The play of a cam shaft's taper roller bearings is set from outside their oil-filled box, by pressing on a 3 mm thick floor behind the rear bearing's outer ring, which is 54 to 68 mm across there. On the same axis, counted from that floor, the box's cover has a smooth 68 mm bore from 1 to 8.8 mm and an M75 x 2 thread from 14 mm to its outer face at 28 mm, where a 13 mm high locknut fits. Through the middle comes a 14 mm hexagon rod that becomes M12 at 29 mm and must be clamped at that shoulder by a sealing locknut outside; thrust reaches 2.9 kN, oil stands up to the shaft's axis, and one is needed for each of 300 machines a year.

Fine setting and a firm hold both come from the cover's thread: 10° of turn moves the plug 2 x 10/360 = 0.06 mm. It is a plain round part under modest load, so I turn it from free-cutting steel and zinc plate it.

The nose is relieved 2 mm deep inside 58 mm, so it presses only over the bearing's ring and doesn't bend the thin floor. That leaves about 770 mm² of contact, and 2,900/770 = 4 MPa.

Half of the joint lies under oil, and a thread leaks. An O-ring groove 5 mm from the nose therefore seals in the smooth bore, ahead of the thread.

The thread runs on to 43 mm, past the cover and the locknut. A 40 mm hollow, 29 mm deep, lets the rod's hexagon in and leaves a 14 mm thick end with a 12.2 mm hole. The rod's shoulder and its nut clamp this end between them. Oil reaches this hole too, behind the O-ring, so the nut has to be the sealing one. Two 6 mm holes in the outer face take a pin spanner.

CAD program (OpenSCAD, mm):

```openscad
// Preload plug.

$fn = 180;
eps = 0.01;

BEARING_32008 = [40, 68, 19];
O_RING_GROOVE = [4, 5];
PRELOAD_HOLLOW = [40, 29];  // diameter, depth
PRELOAD_THREAD = [75, 2];
PRELOAD_Z = [5, 14, 43];  // z of the seal, the thread's start and the end
PRELOAD_PINS = [[25, 0], [-25, 0]];
SETTING_PLAY = 0.1;
SETTING_THREAD = [12, 1.5];

lead = 1;  // lead-in at both ends
edge = 1;  // chamfer on the shoulder's edge


module o_ring_groove(d, z) {
    width = O_RING_GROOVE[0];
    depth = O_RING_GROOVE[1];
    rotate_extrude()
        translate([(d - depth) / 2, z - width / 2])
            square([(depth + 1) / 2, width]);
}


// M75 x 2; its nose, at z = 0, bears on the thin floor, over the rear bearing's outer ring
module preload_plug() {
    seal = PRELOAD_Z[0];
    start = PRELOAD_Z[1];
    end = PRELOAD_Z[2];
    cup = BEARING_32008[1];
    r0 = (cup - 0.1) / 2;
    r1 = PRELOAD_THREAD[0] / 2;

    difference() {
        rotate_extrude()
            polygon([
                [0, 0],
                [r0 - lead, 0],
                [r0, lead],
                [r0, start],
                [r1 - edge, start],
                [r1, start + edge],
                [r1, end - lead],
                [r1 - lead, end],
                [0, end]
            ]);

        o_ring_groove(cup, seal);

        translate([0, 0, -eps]) {
            cylinder(d = cup - 10, h = 2 + eps);
            cylinder(d = PRELOAD_HOLLOW[0], h = PRELOAD_HOLLOW[1] + eps);
            cylinder(d = SETTING_THREAD[0] + 2 * SETTING_PLAY, h = end + 2 * eps);
        }

        for (p = PRELOAD_PINS)
            translate([p[0], p[1], end - 7])
                cylinder(d = 6, h = 7 + eps);
    }
}


preload_plug();
```
